On research gliders a pitot-static tube, 4 mm in diameter and 78 mm long, must stand ahead of the right wing in clean air, and this mount carries it. Measured in mm from the wing root's leading edge and flat underside, the tube lies at y 350, z 23.5, from x −38 to 40; two nipples on its rear end, 2.4 apart, take hoses 2.2 in diameter, which must bend down into a slot in the wing's upper face, 7 wide, from x 40 to 86. Ahead of that slot the wing has a seat 8.2 wide, from x 23 to 40, with its floor at z 14. The mount must come off for repair, and is needed only on the few aircraft with test equipment out of 2,000 airframes a year.

So few are needed that a mould would never pay, and the underside has to match the wing's curved skin. Printing in PA12 powder gives that shape without a tool.

The outside is a slim blister, 67 mm long and 12 mm wide, that falls away aft to keep the drag small. A foot 8 mm wide drops into the wing's seat with 0.1 mm on each side, which points the tube straight ahead. That loose fit can't keep the mount down in flight, so tape along its edges holds it to the wing, and peels off for repair. The tube slides into a 4.3 mm bore, which supports it over 17 mm of its length. With 0.3 mm of play and no stop it would slip, so it is glued there, its rear end flush with the bore's.

Behind the bore the inside opens into a channel 6.4 mm wide, enough for the two hoses side by side. Its roof slopes down aft and guides them into the wing. The channel is open below, so the hoses can be pushed onto the nipples before the mount goes on.

The model, in CadQuery:

```python
"""Probe mount."""

import math
import cadquery as cq

PLANFORM = [(0, 0, 230, 24), (180, 4, 219, 23), (360, 8, 205, 21.5), (540, 12, 191, 20), (650, 18, 178, 18), (750, 28, 167, 15.5),
            (840, 41, 162, 12.5), (895, 52, 162, 10), (922, 62, 164, 8), (938, 80, 165, 6), (946, 105, 165, 4.5), (950, 135, 163, 3.5)]
EDGE = 3  # trailing edges as thick as bead foam fills
CHORD_PLANE = (6.5, 0.022, 0.0015)  # height at the origin, fall along x and y; holds the leading edge
CHIN = 0.12  # share of the chord behind which the underside is flat
PROBE_Y = 350
PROBE_Z = 23.5
PROBE_D = 4
PROBE_END = 40
MOUNT = [(23, 5.5, 28), (42, 6, 28.5), (64, 6, 26.5), (90, 5, 22.4)]  # x, half width, top
MOUNT_SEAT, HOSE_WAY = 14, (40, 86, 7)
SHARES = [(1 - math.cos(math.pi * k / 12)) / 2 for k in range(13)]


def between(rows, at):
    """The row at a station, on curves that pass through the given rows and never overshoot them."""
    k = max(i for i in range(len(rows) - 1) if i == 0 or rows[i][0] <= at)

    def slope(i):
        rates = [[(b - a) / (rows[j + 1][0] - rows[j][0]) for a, b in zip(rows[j], rows[j + 1])] for j in (max(i - 1, 0), min(i, len(rows) - 2))]
        return [2 * p * q / (p + q) if p * q > 0 else 0 for p, q in zip(*rates)]

    h = rows[k + 1][0] - rows[k][0]
    t = (at - rows[k][0]) / h
    return [(1 + 2 * t) * (1 - t) ** 2 * a + t * (1 - t) ** 2 * h * p + t * t * (3 - 2 * t) * b + t * t * (t - 1) * h * q
            for a, b, p, q in zip(rows[k], rows[k + 1], slope(k), slope(k + 1))]


def stations(rows, count):
    """Rows at even steps along the leading edge, so that they lie closer where it turns into a tip."""
    run = [0]
    for a, b in zip(rows, rows[1:]):
        run.append(run[-1] + math.hypot(b[0] - a[0], 2 * (b[1] - a[1])))
    along = [(s, row[0]) for s, row in zip(run, rows)]
    return [between(rows, between(along, run[-1] * k / (count - 1))[1]) for k in range(count)]


def oval(x, half, low, high, mid, above, below):
    """A section across X; a fullness of 2 is an ellipse, 4 nearly square."""
    points = []
    for turn in (math.pi * (1 + i / 12) for i in range(24)):
        c, s = math.cos(turn), math.sin(turn)
        height, full = (high - mid, above) if s > 0 else (mid - low, below)
        r = (abs(c) ** full + abs(s) ** full) ** (-1 / full)
        points.append(cq.Vector(x, half * r * c, mid + height * r * s))
    return cq.Wire.assembleEdges([cq.Edge.makeSpline(points, periodic=True, parameters=list(range(25)))])


def swell(s):
    """Thickness of a four-digit aerofoil at the share s of its chord: 1 at its thickest."""
    return 10 * (0.2969 * math.sqrt(s) - 0.126 * s - 0.3516 * s ** 2 + 0.2843 * s ** 3 - 0.1036 * s ** 4)


def wing_points(y, nose, tail, thick):
    """Back and chin of the wing's section, from the leading edge aft."""
    height, fall_x, fall_y = CHORD_PLANE
    rise = min(height - fall_x * nose - fall_y * y, thick / 2)
    chord = tail - nose

    def belly(s):
        return rise * (1 - swell(0.3 * s / CHIN)) if s < CHIN else 0

    def top(s):
        if s < 0.3:
            return rise + (thick - rise) * swell(s)
        return thick * swell(s) + EDGE * (1 - swell(s)) ** 1.5

    back = [cq.Vector(nose + s * chord, y, top(s)) for s in SHARES]
    chin = [cq.Vector(nose + s * CHIN * chord, y, belly(s * CHIN)) for s in (0, 0.06, 0.25, 0.56, 1)]
    return back, chin


def wing_section(*row):
    back, chin = wing_points(*row)
    heel = cq.Vector(back[-1].x, back[-1].y, 0)
    top = cq.Edge.makeSpline(back, tangents=[cq.Vector(0, 0, back[1].z - back[0].z), back[-1] - back[-2]],
                             parameters=list(range(13)), scale=False)
    low = cq.Edge.makeSpline(chin, tangents=[cq.Vector(0, 0, chin[1].z - chin[0].z), cq.Vector(chin[4].x - chin[3].x, 0, 0)],
                             parameters=list(range(5)), scale=False)
    return cq.Wire.assembleEdges([top, cq.Edge.makeLine(back[-1], heel), cq.Edge.makeLine(heel, chin[-1]), low])


wing_skin = cq.Workplane(obj=cq.Solid.makeLoft([wing_section(*row) for row in stations(PLANFORM, 48)]))

# its foot is let into the wing
foot = (
    cq.Workplane("XY", origin=(MOUNT[0][0], PROBE_Y - 4, MOUNT_SEAT))
    .box(HOSE_WAY[0] - MOUNT[0][0], 8, 22 - MOUNT_SEAT, centered=False)
)

probe = cq.Workplane("YZ", origin=(0, PROBE_Y, PROBE_Z)).circle((PROBE_D + 0.3) / 2).extrude(PROBE_END)

hose_way = (
    cq.Workplane("XZ", origin=(0, PROBE_Y + 3.2, 0))
    .polyline([(PROBE_END, 10), (HOSE_WAY[1] - 10, 10), (HOSE_WAY[1] - 10, 22), (PROBE_END + 10, 25.6), (PROBE_END, 25.6)])
    .close()
    .extrude(6.4)
)

mount = (
    cq.Workplane(obj=cq.Solid.makeLoft([oval(x, half, 8, top, 17, 3, 3) for x, half, top in MOUNT]))
    .translate((0, PROBE_Y, 0))
    .cut(wing_skin)
    .union(foot)
    .cut(probe)
    .cut(hose_way)
)

result = mount
```
